- Carries the upper bearing of an animated figure's upright neck shaft.
- Datum: the shaft's axis, at the shelf's underside.
- A UCF204 flange unit hangs below: 86 square, four M10 bolts on a 64 mm square, bearing middle 15 below the datum.
- The 20 mm shaft is fitted from above and ends 3 above the datum.
- An upright steel bulkhead stands 65 behind the axis; the shelf is welded to its front face. Right below the datum the bulkhead has an opening 276 wide.
- Loads at the bearing: 650 N forward, 150 N sideways, and 250 N downward if this unit carries all the neck's weight and a hand that leans on the muzzle.
- Dry space inside the figure, some damp. 20 a year.

The shelf is a short bracket with a bearing under it, so a flat laser-cut plate in S235 is enough.

It is 86 wide, like the bearing unit, and reaches from 43 ahead of the axis to the bulkhead. The downward load gives 250 × 65 = 16 N·m at the weld. The forward pull, acting 17.5 below mid-plate, bends the shelf the other way with 11 N·m, so the worst case is the downward load alone. On a section of 86 x 5 that is about 45 MPa, well under the 235 MPa yield, so I leave out gussets that would crowd the neck.

The front corners have an 11 mm radius, concentric with the bolt holes. The bolts get 11 mm clearance holes, which let the unit be lined up with its partner below. A 36 mm hole in the middle lets the shaft drop in after everything is welded. The rear edge stays straight and square for a fillet weld along the top. Underneath, the shelf lies flush with the edge of the bulkhead's opening, so a second bead closes that seam; without it the forward pull would open the fillet at its root.

The part in FreeCAD (millimetres):

```python
"""Upper shelf."""

import FreeCAD as App
import Part
from FreeCAD import Vector

PLATE = 5
CROSS_BOX = (50, 30, 2)
CLEAR = {3: 3.4, 4: 4.5, 5: 5.5, 6: 6.6, 8: 9, 10: 11}  # clearance holes, ISO 273
SHOULDER_X = -360
YAW_X = -455
SHELF_HOLE = 36
UCF_SIDE = 86
UCF_BOLTS = 64


def square(side):
    return [(x * side / 2, y * side / 2) for x in (-1, 1) for y in (-1, 1)]


CHEST_X = SHOULDER_X - CROSS_BOX[0] / 2 - PLATE


def holes(d, spots):
    return [Part.makeCylinder(d / 2, PLATE + 2, Vector(x, y, -1)) for x, y in spots]


def flange_unit_mount():
    return holes(SHELF_HOLE, [(0, 0)]) + holes(CLEAR[10], square(UCF_BOLTS))


shelf = Part.makeBox(
    CHEST_X - YAW_X + UCF_SIDE / 2, UCF_SIDE, PLATE, Vector(-UCF_SIDE / 2, -UCF_SIDE / 2, 0)
)
corners = [
    e
    for e in shelf.Edges
    if abs(e.CenterOfMass.x + UCF_SIDE / 2) < 1e-6 and abs(e.BoundBox.ZLength - PLATE) < 1e-3
]
shelf = shelf.makeFillet((UCF_SIDE - UCF_BOLTS) / 2, corners)
shelf = shelf.cut(flange_unit_mount())

result = shelf
Part.show(result)
```
